Each of two hypoid pinions in a robot wrist runs in a pair of angular-contact bearings, 12 x 32 x 10 mm, set back to back with 57 mm between them in one straight 32 mm bore, which is N7 (31.967 to 31.992 mm), so that the outer rings press in. This part keeps the outer rings apart and passes on the push of the plate that clamps them. Inside it, a 17 mm spacer turns with the pinion between the inner rings, and a lock nut on the pinion closes the pair. Preload must come out right without measuring every wrist. 120 pieces a year.

Preload depends on the difference between the inner and outer spacers, hardly on their length as such. So this one is ground on both ends together with its inner partner, to the same 57 mm; the bearings' own matched faces then give the preload when the nut is tight.

It is a tube turned from C45. The outside is 31.96 mm at most, which leaves 0.007 mm of play even in the tightest bore: a sliding fit, so it can follow the first bearing down the bore without jamming. The bore is 29 mm. That leaves a wall of about 1.5 mm, which bears on the outer rings only, and 6 mm of air all round the turning spacer.

The outer edges have 0.3 mm chamfers, which keep burrs off the housing's bore. Nothing rubs on it, so it stays soft and bright.

The model, in CadQuery:

```python
"""Pinion spacer."""

import cadquery as cq

SLIP = 0.04  # taken off the bearings' outside diameter, so that the spacer slides in their bore

# sealed and greased angular contact ball bearing 7201 B-2RS, 12 x 32 x 10, for pairing with preload, 7.6 kN
B7201_OUTSIDE = 32
B7201_WIDTH = 10
FOREARM_FRONT = 500
GEAR_POCKET = 20
PINION_BEARING_X = (FOREARM_FRONT + GEAR_POCKET, 587)  # a pair back to back, the front one close behind the mesh


def spacer(outside, length):
    """Between two outer rings."""
    inside = outside - 3
    return (
        cq.Workplane("XY")
        .circle((outside - SLIP) / 2)
        .extrude(length)
        .faces("|Z")
        .edges()
        .chamfer(0.3)
        .faces(">Z")
        .workplane(origin=(0, 0, 0))
        .hole(inside)
    )


PINION_SPACER_L = PINION_BEARING_X[1] - PINION_BEARING_X[0] - B7201_WIDTH  # inner and outer spacer are ground alike, so the lock nut gives the pair its preload

result = spacer(B7201_OUTSIDE, PINION_SPACER_L)
```
